Two folding blades are carried on a drone motor by this lower hub plate, together with a flat strap above them. From the motor's top face and axis: the shaft's head is 15.94 mm across and 3 mm high, and M3 threads lie at ±10 mm along the hub and ±12 mm across it. The blades pivot at ±38 mm on bushes 7.9 mm long, each held by an M5 bolt from above; M4 screws at ±21 mm also hold the strap. A blade's eye has a radius of 12.5 mm, and its root dips 10.8 mm below the eye's middle and swings over the motor, 43.5 mm in radius, when folded. At full speed each blade pulls outward with 2 kN, and the motor drives with 5 N m. Yearly need: 1,200.

The opposed 2 kN pulls act between plate and strap, which share them and keep each other from bending; alone, the plate would bend too far. Its middle is 4 mm thick and 40 mm wide, less a 16 mm bore, so even the whole pull would add only 2,000 N / 96 mm² = 21 MPa of plain tension. 6061-T6 carries that easily, and threads well for the bolts.

- The ends are 11 mm thick. That puts the eye's middle 15 mm above the motor, so a folding blade's root passes over it with about 4 mm to spare. At the middle's 4 mm it would strike.
- Posts rise 7.9 mm beside the pivots, level with the bushes, so the strap lies flat on both. They are 8 mm across, which leaves 0.5 mm to the blade's eye.
- The central bore fits the shaft's head and centres the hub.
- Everything is milled from above in one set-up, which keeps pivots and bore in line; the underside is then faced.

The part in build123d (millimetres):

```python
"""Propeller hub."""

from build123d import *

SHAFT_HEAD = 16
HUB_SCREWS = [(x, y) for x in (10, -10) for y in (12, -12)]
EYE_H = 6
FRICTION_T, EYE_NIP = 1, 0.1  # the bolt clamps the eye flat between two solid PTFE washers, by as much as the bush is short
BUSH_LONG = EYE_H + 2 * FRICTION_T - EYE_NIP
HUB_PLATE = 4
HUB_PAD = 11
HUB_POST_X = 21
PIVOT_X = 38
HUB_R = 10
HUB_HIGH = HUB_PAD + BUSH_LONG


def rod(a, b, d):
    return Solid.make_cylinder(d / 2, (Vector(b) - Vector(a)).length, Plane(a, z_dir=Vector(b) - Vector(a)))


def bore(x, y, z0, z1, d):
    return rod((x, y, z0), (x, y, z1), d)


def block(x0, x1, y0, y1, z0, z1):
    return Solid.make_box(x1 - x0, y1 - y0, z1 - z0, Plane((x0, y0, z0)))


HUB_WIDE, HUB_BOSS_R, HUB_STEP_X, HUB_POST_D = 2 * HUB_R, 20, HUB_POST_X - 5, 8


def hub_outline():
    with BuildSketch() as outline:
        SlotCenterToCenter(2 * PIVOT_X, HUB_WIDE)
        Circle(HUB_BOSS_R)
        fillet([v for v in vertices() if abs(v.X) < HUB_BOSS_R and abs(abs(v.Y) - HUB_R) < 0.01], 6.5)
    return outline.sketch


with BuildPart() as part:
    extrude(hub_outline(), amount=HUB_PAD)
    add(block(-HUB_STEP_X, HUB_STEP_X, -30, 30, HUB_PLATE, HUB_PAD), mode=Mode.SUBTRACT)
    for s in (1, -1):
        add(bore(s * HUB_POST_X, 0, HUB_PAD, HUB_HIGH, HUB_POST_D))
        add([bore(s * HUB_POST_X, 0, 0, HUB_HIGH, 4), bore(s * PIVOT_X, 0, 0, HUB_PAD, 5)], mode=Mode.SUBTRACT)
    add([bore(0, 0, 0, HUB_PLATE, SHAFT_HEAD)] + [bore(x, y, 0, HUB_PLATE, 3.2) for x, y in HUB_SCREWS], mode=Mode.SUBTRACT)

result = part.part
```
